Servo motor shaft, 6,000 rpm, 4,000 a year. Distances run backward from the shoulder of its drive end.

- Drive end: 14 k6, 30 mm forward of the shoulder, M5 centre hole, key 5 x 5 x 20 at its middle.
- Seal collar, 17 mm bore: 0 to 12. Front bearing, 17 mm bore: 12 to 24, against a shoulder.
- Rotor core, 20 mm bore, with an end plate at each end: 71 to 155 in all, put on from behind against a shoulder. Two opposite keys 4 x 4 x 70 at its middle, in line with the drive key.
- Rear bearing, 15 mm bore: 179 to 190, held both ways; a 15 x 1 circlip may be used.
- Angle sensor, 12.7 mm bore: 204 to 230, key 2 x 2 x 16 in line with the drive key, clamped by an M12 x 1 nut 14.4 mm high.
- Loads: 400 N sideways 15 mm forward, 150 N endwise, 6.6 N m.

The diameters step down both ways from one 23 mm land between core and front bearing. Its two ends are the shoulders that those pieces need. I turn the shaft from 23 mm bright C45 bar, so that land is the bar's own surface.

The weakest section is the relief by the drive-end shoulder, 13.5 mm across. There 6 N m of bending and 6.6 N m of torque give 34 MPa together, low for C45.

Everything behind the core is smaller than its 20 mm bore, with a 19.5 mm waist, so the core slides freely until its seat. In the same way a 14.9 mm land lets the rear bearing reach its journal. A circlip groove and a shoulder hold that bearing.

Seats are ground between centres after the keyways are milled. Reliefs 1.1 mm wide and 0.25 mm deep let the wheel run out at each shoulder.

The part in build123d (millimetres):

```python
"""Shaft, along z, with its drive end toward +z. The shoulder from which the brief measures backward lies at z = 236."""

import math
from build123d import *

REAR_L, HOUSING_L, FRONT_L = 56, 134, 46
HOUSING_Z = REAR_L
FRONT_Z = HOUSING_Z + HOUSING_L
FACE_Z = FRONT_Z + FRONT_L
LEAD = 0.5
CORE_PRESS = 0.02
SLIP = 0.04
K6 = 0.01
P9 = 0.02
M5_TAP = 4.2
NOSE_SINK = 1.5  # nose and seal lie behind the shaft's shoulder, so that a hub seated on it runs clear
SEAL = (22, 35, 7)  # DIN 3760 shaft seal
SEAL_WALL = 2
WAVE_GAP = 1.5
FRONT_BEARING = (17, 40, 12, 24.4)  # 6203: bore, outside, width, inner ring
SEAL_Z = FACE_Z - NOSE_SINK - SEAL[2]
WAVE_Z = SEAL_Z - SEAL_WALL - WAVE_GAP
FRONT_BEARING_Z = WAVE_Z - FRONT_BEARING[2]
REAR_BEARING = (15, 35, 11, 21.4)  # 6202
REAR_BEARING_Z = 46
CLAMP_PLATE_Z = REAR_BEARING_Z + REAR_BEARING[2]
TAP_ROOM = 1.5
SHEET_T = 0.5
SHEETS = 144
STACK_L = SHEETS * SHEET_T
STACK_Z = HOUSING_Z + (HOUSING_L - STACK_L) / 2
CORE_BORE = 20
BALANCE_T = 6
CORE_KEY = (4, 70)
CORE_KEY_DEPTH = 2.5
RESOLVER_BORE = 12.7
RESOLVER_Z = 6
RESOLVER_L = 26
RESOLVER_SEAT_Z = RESOLVER_Z + RESOLVER_L
RESOLVER_KEY = (2, 16)
RESOLVER_KEY_DEPTH = 1.2
END_D, END_L, END_KEY, END_KEY_DEPTH, END_TAP_L = 14, 30, (5, 20), 3, 12.5
STOP_D, WAIST_D, TAIL_CENTRE, END_CENTRE = 23, 19.5, 4.25, 8.1
TAIL_Z = -9.5
TAIL_D = 12
TAIL_PITCH = 1
JOURNAL_LEAD, SHOULDER_EDGE = 1.5, 0.1  # taper into the rear bearing; broken edge of the resolver's shoulder
CLIP_D = 14.3
CLIP_GROOVE_W = 1.1
RELIEF = 0.25  # grinding reliefs, as wide as the circlip's groove


def half_section(*corners):
    """The section of a round piece, from corners (diameter, z) or (diameter, z, radius)."""
    with BuildSketch() as sketch:
        Polygon(*[(c[0] / 2, c[1]) for c in corners], align=None)
        for d, z, radius in (c for c in corners if len(c) == 3):
            fillet(sketch.vertices().sort_by_distance((d / 2, z))[0], radius)
    return Plane.XZ * sketch.sketch


def revolved(*corners):
    with BuildPart() as body:
        revolve(half_section(*corners))
    return body.part


def tapped_hole(thread, tap_drill, depth, room=TAP_ROOM):
    """A blind tapped hole that runs from z = 0 toward -z."""
    end = depth + room
    return revolved((0, 0), (thread, 0), (thread, -depth), (tap_drill, -depth), (tap_drill, -end), (0, -end - 0.18 * tap_drill))


SHAFT_END_Z = FACE_Z + END_L
STOP_Z = STACK_Z + STACK_L + BALANCE_T
CORE_SEAT_Z = STACK_Z - BALANCE_T - 1
CLIP_Z = REAR_BEARING_Z - CLIP_GROOVE_W
THREAD_END_Z, TAIL_ROOT_D = RESOLVER_Z + 0.5, TAIL_D - 1.6 * TAIL_PITCH
REAR_JOURNAL, FRONT_JOURNAL, END_SEAT_D, CORE_SEAT_D = REAR_BEARING[0] + K6, FRONT_BEARING[0] + K6, END_D + K6, CORE_BORE + CORE_PRESS
TAIL_SEAT_D, CLIP_LAND_D = RESOLVER_BORE - SLIP / 2, REAR_BEARING[0] - 0.1
SHAFT_REAR = [
    (TAIL_D - 1.6, TAIL_Z), (TAIL_D, TAIL_Z + 0.8), (TAIL_D, THREAD_END_Z + 2 * TAIL_PITCH), (TAIL_SEAT_D, THREAD_END_Z + 2 * TAIL_PITCH + LEAD),
    (TAIL_SEAT_D, RESOLVER_SEAT_Z), (CLIP_LAND_D - 2 * SHOULDER_EDGE, RESOLVER_SEAT_Z), (CLIP_LAND_D, RESOLVER_SEAT_Z + LEAD), (CLIP_LAND_D, REAR_BEARING_Z),
    (REAR_JOURNAL, REAR_BEARING_Z + JOURNAL_LEAD), (REAR_JOURNAL, CLAMP_PLATE_Z), (WAIST_D - LEAD, CLAMP_PLATE_Z), (WAIST_D, CLAMP_PLATE_Z + LEAD / 2),
    (WAIST_D, CORE_SEAT_Z - 2 * LEAD), (CORE_SEAT_D, CORE_SEAT_Z), (CORE_SEAT_D, STOP_Z), (STOP_D, STOP_Z),
]
SHAFT_FRONT = [
    (END_D - 2 * LEAD, SHAFT_END_Z), (END_SEAT_D, SHAFT_END_Z - LEAD), (END_SEAT_D, FACE_Z), (FRONT_JOURNAL - LEAD, FACE_Z),
    (FRONT_JOURNAL, FACE_Z - 2 * LEAD), (FRONT_JOURNAL, FRONT_BEARING_Z), (STOP_D, FRONT_BEARING_Z),
]
SHAFT_GROOVES = [
    (TAIL_ROOT_D, THREAD_END_Z, THREAD_END_Z + 2 * TAIL_PITCH), (CLIP_D, CLIP_Z, REAR_BEARING_Z),
    (RESOLVER_BORE - 2 * RELIEF, RESOLVER_SEAT_Z - CLIP_GROOVE_W, RESOLVER_SEAT_Z),
    (REAR_BEARING[0] - 2 * RELIEF, CLAMP_PLATE_Z - CLIP_GROOVE_W, CLAMP_PLATE_Z), (CORE_BORE - 2 * RELIEF, STOP_Z - CLIP_GROOVE_W, STOP_Z),
    (FRONT_BEARING[0] - 2 * RELIEF, FRONT_BEARING_Z, FRONT_BEARING_Z + CLIP_GROOVE_W), (END_D - 2 * RELIEF, FACE_Z, FACE_Z + CLIP_GROOVE_W),
]
END_KEYWAY = (END_KEY[0] - P9, END_KEY[1], FACE_Z + END_L / 2, END_D / 2 - END_KEY_DEPTH)
CORE_KEYWAY = (CORE_KEY[0] - P9, CORE_KEY[1], STACK_Z + STACK_L / 2, CORE_BORE / 2 - CORE_KEY_DEPTH)
TAIL_KEYWAY = (RESOLVER_KEY[0] - P9, RESOLVER_KEY[1], RESOLVER_Z + RESOLVER_L / 2 + 1, RESOLVER_BORE / 2 - RESOLVER_KEY_DEPTH)

with BuildPart() as shaft:
    revolve(half_section((0, TAIL_Z + TAIL_CENTRE / 2 / math.tan(math.radians(30))), (TAIL_CENTRE, TAIL_Z), *SHAFT_REAR, *SHAFT_FRONT[::-1], (0, SHAFT_END_Z)))
    for root, z0, z1 in SHAFT_GROOVES:
        revolve(half_section((root, z0), (STOP_D + 1, z0), (STOP_D + 1, z1), (root, z1)), mode=Mode.SUBTRACT)
    with Locations((0, 0, SHAFT_END_Z)):
        add(tapped_hole(5, M5_TAP, END_TAP_L), mode=Mode.SUBTRACT)
        add(revolved((0, 0), (END_CENTRE, 0), (0, -END_CENTRE / 2 / math.tan(math.radians(30)))), mode=Mode.SUBTRACT)
    for (width, length, middle, floor), side in ((END_KEYWAY, 1), (CORE_KEYWAY, 1), (CORE_KEYWAY, -1), (TAIL_KEYWAY, 1)):
        with BuildSketch(Plane.XZ.offset(side * floor)):
            with Locations((0, middle)):
                SlotOverall(length, width, rotation=90)
        extrude(amount=side * width, mode=Mode.SUBTRACT)

result = shaft.part
```
